400,000 of these a year close the top of a toy drone's gearbox and hold the rotor shaft's upper bearing. From the rotor axis at the cap's seam, 0.1 above the pod's rim, the pod is Ø27.8 outside and Ø26.2 inside; a bronze bush, Ø4 x 2, sits 4.1 to 6.1 above the seam and takes up to 0.6 N of lift from a Ø3.4 gear hub below it, while the Ø1.46 shaft runs on up to a propeller whose hub starts at 7.6. Below, a Ø13.6 gear reaches up to 1.2 under the seam, a motor shaft at (7.8, 0) ends 0.4 under it, and a deck 4.5 down offers two Ø3.14 cups at (-3.4, ±9.4) with 1.4 x 4 screws coming up through them.

The bush has to stand well above the gear, so the cap is a 1 mm plate with a hollow post, moulded in ABS. The bush is pressed into a Ø3.96 seat from below. Lift pushes it against a 1 mm shoulder at the post's top, so the press fit carries no thrust. The shaft leaves through a Ø2.2 hole, and the post ends at 7.1, which keeps 0.5 mm from the propeller.

Two Ø3.1 bosses reach down into the deck's cups and take the screws from below, so none shows on top. They stand 10 mm from the axis and clear the gear by 1.6 mm. The cups centre the cap, with 0.04 mm of play on the bosses. A spigot 1.2 deep has 0.25 mm of play in the pod's mouth and guides the cap in; only three short arcs of it stand. Everything draws along the axis, so the mould needs no slide.

CAD program (CadQuery, mm):

```python
"""Pod cap. z runs up from the ground under the drone; the cap's seam, the brief's zero, is at z = 45.5."""

import math
import cadquery as cq

DRAFT = 0.7  # degrees, on the post, the bosses, the post's bore and the pod's side
WALL = 0.9
PLATE = 1.0
SCREW_L = 4
PILOT = 1.1
BOSS = 3.1
LEAD_IN = 0.3
ARM_TOP = 39.2
POD_R = 14
POD_TOP = 46.5
POD_RIM = POD_TOP - PLATE  # the cap's seam
POD_BORE_R = 13.08
POST_D, POST_TOP = 7.2, 52.6
DECK = 40.1  # underside of the deck below the cap; the deck is WALL thick
BUSH_D = 4
BUSH_L = 2
BUSH_SEAT = 3.96
UPPER_BUSH = 49.6
CAP_SCREWS = ((-3.4, 9.4), (-3.4, -9.4))
SLOPE = math.tan(math.radians(DRAFT))


def turned(points):
    """A solid turned about z from its (radius, z) profile."""
    return cq.Workplane("XZ").polyline(points).close().revolve(360, (0, 0, 0), (0, 1, 0))


def make_pod_cap():
    # plate and hollow post, with the bush's seat near the top
    plate_r = POD_R - (POD_RIM - ARM_TOP) * SLOPE
    post_r = (POST_D - 0.1) / 2
    bore_r = (BUSH_D + 0.5) / 2
    seat_r = BUSH_SEAT / 2
    mouth = UPPER_BUSH - LEAD_IN
    cap = turned([
        (bore_r + (mouth - POD_RIM) * SLOPE, POD_RIM),
        (plate_r, POD_RIM),
        (plate_r, POD_TOP),
        (post_r + (POST_TOP - POD_TOP) * SLOPE, POD_TOP),
        (post_r, POST_TOP),
        (1.1, POST_TOP),
        (1.1, UPPER_BUSH + BUSH_L),
        (seat_r, UPPER_BUSH + BUSH_L),
        (seat_r, mouth + 0.25),
        (seat_r + 0.25, mouth),
        (bore_r, mouth),
    ])

    # spigot in the pod's mouth
    spigot_r = POD_BORE_R - 0.125
    spigot = turned([
        (spigot_r - PLATE, POD_RIM - 1.2),
        (spigot_r - LEAD_IN, POD_RIM - 1.2),
        (spigot_r, POD_RIM - 1.2 + LEAD_IN),
        (spigot_r, POD_RIM),
        (spigot_r - PLATE, POD_RIM),
    ])
    gaps = (
        cq.Workplane("XY", origin=(0, 0, POD_RIM - 1.2))
        .polarArray(POD_BORE_R - 2.5, 0, 360, 3)
        .rect(7, 19)
        .extrude(1.2)
    )
    cap = cap.union(spigot.cut(gaps))  # only three short arcs of it stand

    # screw bosses, each with a blind pilot hole
    tip = DECK + WALL
    pilot_end = DECK + SCREW_L + 0.6
    boss = turned([
        (0, POD_RIM),
        (BOSS / 2 + (POD_RIM - tip) * SLOPE, POD_RIM),
        (BOSS / 2, tip),
        (PILOT / 2 + 0.2, tip),
        (PILOT / 2, tip + 0.2),
        (PILOT / 2, pilot_end),
        (0, pilot_end),
    ])
    for x, y in CAP_SCREWS:
        cap = cap.union(boss.translate((x, y, 0)))
    return cap


result = make_pod_cap()
```
